A silicon furnace is pumped through 159 x 3 mm stainless pipes. This flange ends a pipe wherever the line must come apart. Datum: the sealing face, z = 0, on the pipe's axis.

- Mates with ISO-F160 (ISO 1609): 225 outside, 153 bore for the centring ring, eight M10 screws on a 200 circle, the first at 22.5°.
- The centring ring keeps the two faces 3.9 apart.
- The screws are M10 x 35 cap screws, put in from the pipe's side. They need at least 15 mm of thread in the other flange.
- The pipe arrives square from behind and is joined gas-tight.
- Argon with silicon oxide dust passes at 20 mbar; the cold line must reach 3 Pa. The line is brushed out, so nothing may catch dust or bristles.
- 1,000 a year, five per furnace.

The standard settles the face, so what is left is the thickness and the seat for the pipe. I turn the flange from a 304L ring, which welds to the stainless pipe without a change of alloy, and drill it in a jig.

At 16 mm thick, a 35 mm screw loses 16 to the flange and 3.9 to the gap. That leaves 15.1 mm in the thread, just over the 15 asked.

The back is bored to 159.3 mm for a depth of 8 mm. Pipe is commonly sold to ±0.75%, here 1.2 mm either way, so its end must first be sized to between 158.8 and 159.1 mm. The pipe then drops in with 0.2 to 0.5 mm of play and centres itself for welding. It stops on a ledge as wide as its own wall, so its 153 mm bore runs on flush into the flange and leaves no step for dust.

The holes are 11 mm. Between the pipe and the 16 mm screw heads, 12.5 mm stay free for the weld.

The model, in build123d:

```python
"""Exhaust flange. ISO-F160, its sealing face at z = 0."""

from build123d import *

CLEAR = {4: 4.5, 6: 6.6, 8: 9, 10: 11, 12: 13.5, 16: 17.5, 20: 22, 24: 26}
CENTRE = ((0, 0),)


def circle(d, n, start=0, about=(0, 0)):
    """n places on a pitch circle."""
    return [(about[0] + x, about[1] + y) for x, y in (polar(d / 2, start + 360 * k / n) for k in range(n))]


EXHAUST_D = 159
ISO_D, ISO_T, ISO_BORE, ISO_BOLTS = 225, 16, 153, circle(200, 8, 22.5)  # ISO 1609, ISO-F160


def prism(sketch, a, b, axis="Z", mode=Mode.ADD):
    """Extrudes a sketch from a to b along an axis. It is drawn in (y, z) for X, (x, z) for Y and (x, y) for Z."""
    plane = {"X": Plane.YZ.offset(a), "Y": Plane.XZ.offset(-b), "Z": Plane.XY.offset(a)}[axis]
    extrude(plane * sketch, b - a, dir=plane.z_dir, mode=mode)


def outline(*corners):
    """A polygon; a third number rounds that corner."""
    points = [c[:2] for c in corners]
    clockwise = sum(p[0] * q[1] - q[0] * p[1] for p, q in zip(points, points[1:] + points[:1])) < 0
    with BuildSketch(mode=Mode.PRIVATE) as sketch:
        Polygon(*(points[::-1] if clockwise else points), align=None)
        for u, v, radius in (c for c in corners if len(c) == 3):
            fillet(sketch.vertices().sort_by_distance((u, v, 0))[0], radius)
    return sketch.sketch


def boss(d, a, b, at=CENTRE, axis="Z", mode=Mode.ADD):
    with BuildSketch(mode=Mode.PRIVATE) as sketch:
        with Locations(*at):
            Circle(d / 2)
    prism(sketch.sketch, a, b, axis, mode)


def bore(d, a, b, at=CENTRE, axis="Z"):
    boss(d, a, b, at, axis, Mode.SUBTRACT)


def turned(*profile, mode=Mode.ADD):
    """Revolves a profile of (r, z) about z."""
    revolve(Plane.XZ * outline(*profile), Axis.Z, mode=mode)


def ring(outside, inside, a, b, mode=Mode.ADD):
    turned((inside / 2, a), (outside / 2, a), (outside / 2, b), (inside / 2, b), mode=mode)


with BuildPart() as part:
    ring(ISO_D, ISO_BORE, 0, ISO_T)
    bore(EXHAUST_D + 0.3, ISO_T / 2, ISO_T)
    bore(CLEAR[10], 0, ISO_T, ISO_BOLTS)

result = part.part
```
